This frame carries nearly everything inside a ring-shaped drone. Heights are from the underside, radii from the duct axis; diagonals lie at 45°, 135° and so on.

- Duct: 58 mm bore up to 25.2 mm, where the upper shell seats.
- Lower motor: 11 mm base at 2.3 mm, three M1.4 screws on a 6.6 mm circle; 20 N upward.
- Flaps: at 1.6 to 2.2 mm, swinging inward to radius 18.6 mm, on 1 mm pins at radius 32 mm, 58° clockwise of each diagonal.
- Lower shell: 5.2 mm bosses meet the frame at 4.9 mm, 39 mm out along each diagonal and 14 mm anticlockwise of it; 1.6 mm screws pass through them into the upper shell's posts.
- On each diagonal: a 46 × 17 × 6.5 mm cell, inner face at 29.9 mm, its middle 3.3 mm off the diagonal toward 0° or 180°, where its last 5 mm is only 4.2 mm thick; a 13.6 × 6.2 mm servo centred at 40.3 mm, screws 17 mm apart.
- Upright boards: 15 × 0.8 mm at 0°, 180° and 270°, inner faces at 31.1 mm; 17 × 1.6 mm at 90°, outer face at 40.4 mm, pushed inward with 35 N.
- Ring board above, underside at 24 mm, on four 1.2 mm screws.
- Barometer under the ring board at 180°, 37.5 mm out, with a gasket squeezed to 1 mm; it needs a port to the outside at the waist.
- Camera at 270°: 8 mm square, centred at 13.5 mm, back at 38 mm, on a pad squeezed to 2 mm.
- Waist band: from 11 to 16 mm, outer radius 47.5 mm, 1 mm thick.
- 200 a year.

With so many neighbours located from one axis, a single piece avoids stacked errors. Printing combines them without a mould, so it is laser-sintered PA12, built with the duct upright for a round bore. Sintering alone can leave the barometer's port plugged with powder, since it is only 1.1 to 1.2 mm wide over some 20 mm with a corner between. So after printing, both straight runs are drilled out at 1.1 mm from their open ends, 11 mm down from the gasket's seat and 10 mm in from the waist, and the port is blown through. The drill from the waist needs a depth stop, as only 0.8 mm of wall lies behind the corner.

The duct wall is 0.85 mm thick and starts at 2.5 mm, above the flaps. A 0.8 mm deck joins it, with cells, servos and boards on top and the flap hinges and stop pegs below. Ribs back the cells, and slotted rails hold the upright boards. Webs behind the 1.6 mm board lead its 35 N into the duct wall.

Three struts, 2.9 mm wide, carry the motor hub. Outside a guard ring at 17.5 mm radius their underside steps up from 0.1 to 2.5 mm, so the flaps pass beneath. Each takes 6.7 N of a catch. The thin duct wall gives way to bending at their outer ends, so count on the hub alone to hold them level: over 21.5 mm, the 4 mm deep section there sees 6.7 × 21.5 / 7.7 = 19 MPa, under half of the 45 MPa or so that sintered PA12 bears.

The model, in CadQuery:

```python
"""Carrier. The frame: duct wall and bottom grille, with a deck that carries cells and boards above and the flaps below"""

import math
import cadquery as cq

OUTER_R = 47.5
HEIGHT = 33
WALL, SKIN_T = 1, 0.85  # band and ribs; shells and duct
BORE_R = 29
DUCT_R = BORE_R + SKIN_T
SEAM_Z = 25.2  # the inlet lip seats on the duct wall
THIN = 0.8  # least wall of the sintered nylon
PLAY = 0.15  # on each side of a lap or slot
LEAD_IN = 0.3
VENT_W, VENT_H, VENT_Z = 12, 0.9, 23.2  # over the rotors, whose suction draws cooling air out of the ring
WAIST_Z = 13.5
BAND_H = 5
BAND_Z0, BAND_Z1 = WAIST_Z - BAND_H / 2, WAIST_Z + BAND_H / 2
SPOKE_LINES = (30, 150, 270)
STRUT = [(5.5, 2.9, 0.1, 4.1), (8, 2.9, 0.1, 4.2), (17.6, 2.9, 0.1, 7.4), (18.5, 2.9, 2.5, 7.4), (25.5, 2.9, 2.5, 7.4), (29.5, 4.6, 2.5, 7.4)]  # radius, width, bottom, top
LOW_GUARD_R, LOW_GUARD_Z, LOW_GUARD_W, LOW_GUARD_H = 17.5, 2, 1.5, 3.6
LOW_HUB_D, LOW_HUB_H = 15, 3.9
BASE_D = 11
MOTOR_PCD = 6.6
MOTOR_SCREW_D = 1.4
LOWER_MOTOR_Z = 2.3  # the rotors pass 3.5 apart; a catch by the hubs with 20 N brings them 1.2 closer
HUB_FLOOR, PILOT_H, SHAFT_ROOM = 1.1, 1, 2.4
WASHER_D = 10.6
LOWER_LEAD_AT = 5  # the way the leads leave the motor, beside a strut
LEAD_NOTCH_AT, LEAD_NOTCH_W = 20, 4.6  # where the lower motor's leave the duct
LEAD_D = 0.8
QUADRANTS = (45, 135, 225, 315)
FLAP_Z, FLAP_T, FLAP_GAP = 1.6, 0.6, 0.3
FLAP_SWING = 19
DUCT_Z = FLAP_Z + FLAP_T + FLAP_GAP
PIVOT_R, PIVOT_AT = 32, -58
PIN_L = 3
PIN_HOLE = 1.05
HINGE_PLAY = 0.1
TAIL_W = 2.4
TAIL_AT = -36
STOP_D, STOP_ALONG = 1.6, 6
SERVO_L = 13.6
SERVO_W = 6.2
SERVO_X = 40.3
EAR_Y = 8.5
EAR_Z = 3.3
CELL_H = 17
CELL_X = 29.9
TAPE_T = 0.5
TAPE_Y = 12
POST_XY = (39, 14)
BOSS_D = 5.2
SHELL_SCREW_D = 1.6
DECK_Z, DECK_T, DECK_R = 4.9, 0.8, 43.2
DECK_TOP = DECK_Z + DECK_T
CELL_Z = DECK_TOP + TAPE_T + CELL_H / 2
SMALL_SCREW_L = 4
SMALL_PILOT = 0.95
AIR_SLOT, AIR_SLOT_XY = (3, 7.6, 0.8), (34.2, 2.3)  # passes a motor's plug
BOARD_T, POWER_BOARD_T = 0.8, 1.6  # the power board takes the push of the charging plug
ESC_BAYS, POWER_BAY, CAMERA_BAY = (0, 180), 90, 270
RING_Z = 24
RING_POSTS = {**dict.fromkeys(ESC_BAYS, (36, -4.6)), POWER_BAY: (32.7, -7), CAMERA_BAY: (38, -6.2)}  # the last is beside the inertial sensor
RING_POST_D = 2.8
CARD_W = 15
CARD_X = 31.1
RAIL_TOP = 19
POWER_W, POWER_FACE = 17, 40.4
PORT_BAY, PORT_X, PORT_D, PORT_W = 180, 37.5, 1.2, 2.8
PORT_Z = BAND_Z0 + PLAY + PORT_W / 2
GASKET = (5.8, 6.3, 2)
GASKET_FITTED = 1
LID_POCKET, LID_ROOM = (3.2, 3.7, 0.5), 0.5  # pocket in the gasket's seat, which keeps the barometer's vented lid free
CAMERA_W = 8
CAMERA_WALL = 36


def polar(radius, angle):
    return cq.Vector(radius * math.cos(math.radians(angle)), radius * math.sin(math.radians(angle)), 0)


def turned(point, angle):
    return polar(point[0], angle) + polar(point[1], angle + 90)


def around(angles, *points):
    """The same places in each of the frames that are turned about the duct by these angles."""
    return [
        cq.Location(cq.Vector(0, 0, 0), cq.Vector(0, 0, 1), a) * cq.Location(cq.Vector(p))
        for a in angles
        for p in points
    ]


def level(z):
    return cq.Workplane("XY", origin=(0, 0, z))


def in_bay(part, bay):
    return part.rotate((0, 0, 0), (0, 0, 1), bay)


PIVOT = polar(PIVOT_R, PIVOT_AT)
STOPS = [PIVOT + turned((STOP_ALONG, side * (TAIL_W + STOP_D + 0.04) / 2), TAIL_AT + swing) for side, swing in ((-1, 0), (1, FLAP_SWING))]
RING_SCREWS = [turned(xy, bay) for bay, xy in RING_POSTS.items()]


def strut():
    sections = []
    for radius, width, bottom, top in STRUT:
        section = cq.Workplane("YZ", origin=(radius, 0, (bottom + top) / 2)).rect(width, top - bottom).val()
        sections.append(section.fillet2D(0.5, section.Vertices()))
    return cq.Workplane(obj=cq.Solid.makeLoft(sections, True))


def motor_screw_places():
    return [polar(MOTOR_PCD / 2, a) for a in (60, 180, 300)]


def motor_seat():
    """What a hub gives up to its motor, in the motor's coordinates: pilot, notch for the leads, screw holes and a pocket for the washer"""
    pilot_r, washer_r = BASE_D / 2 + PLAY, WASHER_D / 2 + PLAY
    room = (
        cq.Workplane("XZ")
        .polyline([
            (0, -HUB_FLOOR - 3),
            (washer_r, -HUB_FLOOR - 3),
            (washer_r, -HUB_FLOOR),
            (SHAFT_ROOM / 2, -HUB_FLOOR),
            (SHAFT_ROOM / 2, 0),
            (pilot_r, 0),
            (pilot_r, PILOT_H),
            (pilot_r + 1, PILOT_H + 1),
            (0, PILOT_H + 1),
        ])
        .close()
        .revolve(360, (0, 0, 0), (0, 1, 0))
    )
    notch = cq.Workplane("XY", origin=(BASE_D / 2 - 0.5, 0, 0.3)).box(3.5, 3 * LEAD_D + 0.2, 2, centered=(False, True, False))
    screws = level(0).pushPoints(motor_screw_places()).circle(MOTOR_SCREW_D / 2 + 0.1).extrude(-HUB_FLOOR)
    return room.union(notch).union(screws)


def card_slot(width, thickness):
    """The room of an upright board in its rails, with a lead-in; the origin is the middle of the edge that it stands on."""
    size = thickness + 2 * PLAY, width + 2 * PLAY
    flare = 2 * 0.8 * math.tan(math.radians(20))
    lead_in = (
        level(RAIL_TOP - DECK_TOP - 0.8)
        .rect(*size)
        .workplane(offset=0.8)
        .rect(size[0] + flare, size[1] + flare)
        .loft(ruled=True)
    )
    return level(0).rect(*size).extrude(RAIL_TOP - DECK_TOP).union(lead_in)


def static_pipe():
    """Rises to a seat for the barometer's gasket, and runs out through the band; in its bay."""
    seat = RING_Z - GASKET_FITTED
    top = cq.Workplane("XY", origin=(PORT_X, 0, seat))
    side = cq.Workplane("YZ", origin=(PORT_X, 0, PORT_Z))
    pipe = (
        cq.Workplane("XY", origin=(PORT_X, 0, DECK_TOP))
        .circle(PORT_W / 2)
        .extrude(seat - DECK_TOP)
        .union(top.rect(*GASKET[:2]).extrude(-LID_ROOM - THIN).edges("|Z").fillet(GASKET[2]))
        .cut(top.rect(*LID_POCKET[:2]).extrude(-LID_ROOM).edges("|Z").fillet(LID_POCKET[2]))
        .union(side.rect(PORT_W + 0.1, PORT_W).extrude(OUTER_R - PORT_X - 0.1).edges("|X").fillet(0.5))
    )
    # after sintering, both runs are drilled out at 1.1 to clear the powder: 11 deep from the seat, 10 from the waist
    rise = cq.Workplane("XY", origin=(PORT_X, 0, PORT_Z - THIN)).circle(PORT_D / 2).extrude(HEIGHT)
    run = side.circle(PORT_D / 2 - 0.05).extrude(OUTER_R)
    return pipe.cut(rise).cut(run)


small_bays = (*ESC_BAYS, CAMERA_BAY)
ears = around(QUADRANTS, (SERVO_X, EAR_Y), (SERVO_X, -EAR_Y))

frame = level(DECK_Z).circle(DECK_R).extrude(DECK_T)
frame = frame.cut(
    level(DECK_Z)
    .pushPoints(around(QUADRANTS, (SERVO_X + 1, 0)))
    .rect(SERVO_W + 2 + 2 * PLAY, SERVO_L + 2 * PLAY)
    .extrude(DECK_T)
)
# cooling air rises here along the speed controllers and the video module
air_slots = around(ESC_BAYS, AIR_SLOT_XY) + around([CAMERA_BAY], (CAMERA_WALL - WALL - AIR_SLOT[0] / 2, AIR_SLOT_XY[1]))
frame = frame.cut(level(DECK_Z).pushPoints(air_slots).rect(*AIR_SLOT[:2]).extrude(DECK_T).edges("|Z").fillet(AIR_SLOT[2]))

duct = level(DUCT_Z).circle(DUCT_R).extrude(SEAM_Z - DUCT_Z).edges(">Z").chamfer(LEAD_IN)
frame = frame.union(duct)

# servo bosses, and ribs that back each cell
frame = frame.union(level(DECK_TOP).pushPoints(ears).circle(1.4).extrude(EAR_Z - DECK_T))
frame = frame.union(
    level(DECK_TOP)
    .pushPoints(around(QUADRANTS, *[(CELL_X - PLAY - 2, side * TAPE_Y) for side in (1, -1)]))
    .slot2D(4, WALL)
    .extrude(CELL_Z - DECK_TOP)
)

# slotted rails for the speed controllers and the video module
frame = frame.union(
    level(DECK_TOP)
    .pushPoints(around(small_bays, *[(CARD_X + BOARD_T / 2, side * (CARD_W / 2 + 0.1)) for side in (1, -1)]))
    .rect(BOARD_T + 2 * (PLAY + THIN), 1.7)
    .extrude(RAIL_TOP - DECK_TOP)
)
frame = frame.union(
    level(DECK_TOP)
    .pushPoints(around(small_bays, *[(CARD_X - 1.6, side * (CARD_W / 2 + PLAY + THIN / 2)) for side in (1, -1)]))
    .rect(2.4, THIN)
    .extrude(RAIL_TOP - DECK_TOP)
)
for bay in small_bays:
    frame = frame.cut(in_bay(card_slot(CARD_W, BOARD_T).translate((CARD_X + BOARD_T / 2, 0, DECK_TOP)), bay))

# the power board's rails: webs lead a push on plug or button into the duct wall, and noses a pull into the band
lip = POWER_W / 2 - 0.75
rail = [(33.3, 3.2), (37.85, lip), (POWER_FACE + WALL, lip), (POWER_FACE + WALL, lip + 1.7), (38.4, lip + 1.7), (35.1, 6.15), (BORE_R - 1, 6.15)]
rails = level(DECK_TOP).polyline(rail + [(x, -y) for x, y in reversed(rail)]).close().extrude(RAIL_TOP - DECK_TOP)
frame = frame.union(in_bay(rails, POWER_BAY))
frame = frame.cut(in_bay(card_slot(POWER_W, POWER_BOARD_T).translate((POWER_FACE - POWER_BOARD_T / 2, 0, DECK_TOP)), POWER_BAY))
for side in (1, -1):
    frame = frame.union(
        cq.Workplane("YZ", origin=(side * (lip + WALL / 2), 0, 0))
        .polyline([(POWER_FACE + 0.5, DECK_TOP), (DECK_R - 1, DECK_TOP), (44.6, BAND_Z0), (44.6, BAND_Z1), (POWER_FACE + 0.5, RAIL_TOP)])
        .close()
        .extrude(WALL / 2, both=True)
    )

# posts for the flight board
frame = frame.union(level(RING_Z).pushPoints(RING_SCREWS).circle(RING_POST_D / 2).extrude(DECK_TOP - RING_Z))
frame = frame.cut(level(RING_Z).pushPoints(RING_SCREWS).circle(SMALL_PILOT / 2).extrude(-SMALL_SCREW_L))

# camera cradle
cradle = (
    cq.Workplane("XY", origin=(CAMERA_WALL - WALL, 0, DECK_TOP))
    .box(WALL, CAMERA_W, WAIST_Z + CAMERA_W / 2 - DECK_TOP - 0.5, centered=(False, True, False))
    .pushPoints([(3, CAMERA_W / 2 - THIN / 2), (3, THIN / 2 - CAMERA_W / 2)])
    .rect(6, THIN)
    .extrude(WAIST_Z - CAMERA_W / 2 - DECK_TOP - PLAY)
)
frame = frame.union(in_bay(cradle, CAMERA_BAY))
frame = frame.union(in_bay(static_pipe(), PORT_BAY))

# under the deck: hinge bosses, the flaps' stops, and half collars that locate the lower shell
pivots, posts = around(QUADRANTS, PIVOT), around(QUADRANTS, POST_XY)
frame = frame.union(level(DECK_Z).pushPoints(pivots).circle(2.3).extrude(DUCT_Z - DECK_Z))
frame = frame.union(level(DECK_Z).pushPoints(pivots).circle(1.4).extrude(-(DECK_Z - FLAP_Z - FLAP_T - HINGE_PLAY)))
frame = frame.union(level(DECK_Z).pushPoints(around(QUADRANTS, *STOPS)).circle(STOP_D / 2).extrude(-(DECK_Z - FLAP_Z + HINGE_PLAY)))
collars = (
    level(DECK_Z)
    .pushPoints(posts)
    .circle(BOSS_D / 2 + PLAY + THIN)
    .extrude(-THIN)
    .cut(level(DECK_Z).pushPoints(posts).circle(BOSS_D / 2 + PLAY).extrude(-THIN))
    .intersect(level(DECK_Z).circle(math.hypot(*POST_XY)).extrude(-THIN))
)
frame = frame.union(collars)
frame = frame.cut(level(DECK_Z).pushPoints(ears).circle(SMALL_PILOT / 2).extrude(EAR_Z))
frame = frame.cut(level(DECK_Z).pushPoints(posts).circle(SHELL_SCREW_D / 2 + PLAY).extrude(DECK_T))
# the hinge pin is glued in, and bottoms here
frame = frame.cut(level(FLAP_Z - HINGE_PLAY).pushPoints(pivots).circle(PIN_HOLE / 2).extrude(PIN_L))

# bore, vents behind the speed controllers and the video module, and a notch for the lower motor's leads
frame = frame.cut(level(0).circle(BORE_R).extrude(HEIGHT))
frame = frame.cut(level(VENT_Z).pushPoints(around(small_bays, (BORE_R, 0))).rect(3, VENT_W).extrude(VENT_H))
frame = frame.cut(level(DUCT_Z).pushPoints(around([LEAD_NOTCH_AT], (BORE_R, 0))).rect(2, LEAD_NOTCH_W).extrude(DECK_Z - DUCT_Z))

# grille
grille = level(0).circle(LOW_HUB_D / 2).extrude(LOW_HUB_H)
for line in SPOKE_LINES:
    grille = grille.union(in_bay(strut(), line))
guard = (
    cq.Workplane("XZ")
    .pushPoints([(LOW_GUARD_R, LOW_GUARD_Z)])
    .slot2D(LOW_GUARD_H, LOW_GUARD_W, 90)
    .revolve(360, (0, 0, 0), (0, 1, 0))
)
frame = frame.union(grille.union(guard))
frame = frame.cut(in_bay(motor_seat(), LOWER_LEAD_AT).translate((0, 0, LOWER_MOTOR_Z)))

result = frame
```
